A crawler's camera head rolls endlessly on a fixed spindle. This part holds the bearings and the seal, and the head's fork is screwed to it. Distances run forward from the face that carries the spindle.

- Two 6804 bearings (20 x 32 x 7) at 13 to 20 and 23 to 30 mm.
- A double lip seal, 22 x 32 x 7, at 5.4 to 12.4 mm.
- A fixed guard ring round the seal: bore 36.4 mm, up to 5.2 mm, then opening to 38 mm at 6 mm.
- The fork: rear face at 22 mm, with a 38 mm bore 14 mm deep and four M3 threads on a 44 mm circle. This joint must be sealed.
- A gear turns from 30.5 mm on.
- Worst load: 175 N across, at 124 mm, when someone lifts the crawler by its head.
- Sewage outside, gas at 0.5 bar inside.

1,200 are needed a year.

Lifting by the head puts 175 x 107.5 / 10 = 1.9 kN on the front bearing, as the two stand only 10 mm apart. Their seats must be stiff, although little wall is left: 1.9 mm under the O-ring's groove, inside a 38 mm bore. Stainless 303 gives that stiffness and needs no coating, though it pits sooner in sewage than 304.

The piece is turned. Seal and both bearings share one 32 mm bore size. Between the bearings stands a rib 3 mm wide with a 28.5 mm bore, so it touches the outer rings only. Each bearing is pressed against it from its own end.

A spigot 8 mm long centres the housing in the fork and carries a 36 x 1.5 O-ring. The flange, 50 mm across and 5 mm thick, takes four M3 screws from behind; the 38 mm sleeve leaves just enough room for their heads. The rear end narrows to 35.8 mm and dips 1 mm into the guard ring, with a gap of 0.3 mm at the narrowest, which keeps coarse grit off the seal.

CAD program (CadQuery, mm):

```python
"""Roll housing."""

import cadquery as cq

TIGHT = 0.01  # an M7 seat is this much under its bearing
CLEAR = {2: 2.4, 2.5: 2.9, 3: 3.4, 4: 4.5, 5: 5.5, 6: 6.6}  # ISO 273 medium
HEAD_REAR = -22

face, seat = -HEAD_REAR, (32 - TIGHT) / 2

housing = (
    cq.Workplane("XZ")
    .polyline([
        (16.4, 5), (17.6, 5), (17.9, 5.3), (17.9, 7), (18.5, 7), (19, 7.5),
        (19, face - 5), (24.5, face - 5), (25, face - 4.5), (25, face),
        (18.98, face), (18.98, face + 2.5), (17.88, face + 2.5),
        (17.88, face + 4.5), (18.98, face + 4.5), (18.98, 29.5), (18.5, 30),
        (16.3, 30), (seat, 29.7), (seat, 23), (14.25, 23), (14.25, 20),
        (seat, 20), (seat, 5.4),
    ])
    .close()
    .revolve(360, (0, 0, 0), (0, 1, 0))
)

housing = (
    housing.copyWorkplane(cq.Workplane("XY", origin=(0, 0, face)))
    .polarArray(44 / 2, 45, 360, 4)
    .circle(CLEAR[3] / 2)
    .cutBlind(-5)
)

result = housing
```
